You have the middle stage of a three-stage telescopic support for a server's cable arm, 100,000 a year.

The outer bar is 25 × 6.4 mm inside, closed above, with a 13 mm gap between its lips below. It ends 380 mm from its pivot, and a washer of 10 mm radius sits inside it at the pivot. Your outer end, the mouth, travels between 387 and 656 mm from that pivot. A stud with a 4 mm shank, staked in your top, runs in the bar's slot between 31 and 300 mm from the pivot and sets those ends.

Inside you slides a strip 22.2 mm wide and 3.6 mm high, with a groove 8.6 mm wide along its top. A stop tab, 6 mm wide, stands in the groove. At full reach the tab must be stopped 24 mm inside your mouth, but the strip has to go in first.

Keep 100 mm of overlap with the bar. The bending moment reaches 3.8 Nm.

The travel fixes the length. Fully out, 100 mm of overlap puts the tail at 280 mm from the pivot, so the piece is 656 - 280 = 376 mm long. Fully in, its tail is then at 11 mm, 1 mm clear of the washer.

It has one section from end to end, so it is punched in the coil and roll formed from 1 mm galvanised steel. The section is 24.6 × 6 mm, closed above, with two 7 mm lips below. That leaves 0.2 mm of play at each side, outside against the bar and inside against the strip. Its modulus is about 62 mm³, so 3,800 Nmm gives 61 MPa.

The stud's hole is 356 mm from the mouth. Near the mouth a tongue 6 mm wide is cut free in the top. It stays flat until the strip is in, and is then pressed down by 7°. Its end meets the tab head on, so it is loaded along its length. A second 4.1 mm hole lies near the mouth.

The part in CadQuery (millimetres):

```python
"""Extension. x runs from the mouth to the tail, towards the bar's pivot; z is up from the underside of the lips."""

from math import cos, radians, sin, tan
import cadquery as cq

PLAY = 0.2
PIN_D = 4
PIN_HOLE = PIN_D + 0.1
BAR_T = 1
BAR_W = 27
BAR_H = 8.4
BAR_BEND = 0.8
EXT_LIP, EXT_L = 7, 376
EXT_W, EXT_H = BAR_W - 2 * (BAR_T + PLAY), BAR_H - 2 * (BAR_T + PLAY)
STOP_FROM_TAIL = 20
LANCE_X, LANCE_L, LANCE_W, LANCE_WINDOW, LANCE_DROP = 7, 16, 6, (20, 8.4), 7
EXT_HOLE_AT = (41, 5)


def polar(r, angle, about=(0, 0)):
    return about[0] + r * cos(radians(angle)), about[1] + r * sin(radians(angle))


def bar(width, height, radius):
    """Bar along the extension, centred in its section, with rounded long edges."""
    return (
        cq.Workplane("YZ", origin=(0, 0, EXT_H / 2))
        .rect(width, height)
        .extrude(EXT_L)
        .edges("|X")
        .fillet(radius)
    )


STOP_X = EXT_L - STOP_FROM_TAIL
LANCE_ROOT = (LANCE_X + 1.5, EXT_H - BAR_T / 2)
LANCE_FLAT = LANCE_ROOT[0] - LANCE_X + LANCE_L
stopped = True

# closed above, with two lips below
extension = bar(EXT_W, EXT_H, BAR_BEND + BAR_T).cut(
    bar(EXT_W - 2 * BAR_T, EXT_H - 2 * BAR_T, BAR_BEND)
)
lip_gap = cq.Workplane("XY").box(
    EXT_L, EXT_W - 2 * EXT_LIP, EXT_H / 2, centered=(False, True, False)
)
extension = extension.cut(lip_gap)

top = cq.Workplane("XY", origin=(0, 0, EXT_H - BAR_T))
window = (
    top.center(LANCE_X + LANCE_WINDOW[0] / 2, 0)
    .rect(*LANCE_WINDOW)
    .extrude(BAR_T)
    .edges("|Z")
    .fillet(0.5)
)
pin_holes = top.pushPoints([EXT_HOLE_AT, (STOP_X, 0)]).circle(PIN_HOLE / 2).extrude(BAR_T)
extension = extension.cut(window).cut(pin_holes)

# the tongue is pressed down when the slider is in, and stops it
if stopped:
    r_in, r_out = BAR_BEND, BAR_BEND + BAR_T
    bend = (
        LANCE_ROOT[0] - (BAR_BEND + BAR_T / 2) * tan(radians(LANCE_DROP / 2)),
        EXT_H - r_out,
    )
    tip = polar(LANCE_L, -LANCE_DROP, LANCE_ROOT)
    square = 90 - LANCE_DROP
    halfway = 90 - LANCE_DROP / 2
    profile = (
        cq.Workplane("XZ")
        .moveTo(LANCE_X - 0.5, EXT_H - BAR_T)
        .lineTo(LANCE_X - 0.5, EXT_H)
        .lineTo(bend[0], EXT_H)
        .threePointArc(polar(r_out, halfway, bend), polar(r_out, square, bend))
        .lineTo(*polar(BAR_T / 2, square, tip))
        .lineTo(*polar(-BAR_T / 2, square, tip))
        .lineTo(*polar(r_in, square, bend))
        .threePointArc(polar(r_in, halfway, bend), (bend[0], EXT_H - BAR_T))
        .close()
    )
else:
    profile = (
        cq.Workplane("XZ")
        .center(LANCE_X + LANCE_FLAT / 2, LANCE_ROOT[1])
        .rect(LANCE_FLAT, BAR_T)
    )
tongue = profile.extrude(LANCE_W / 2, both=True)

result = extension.union(tongue)
```
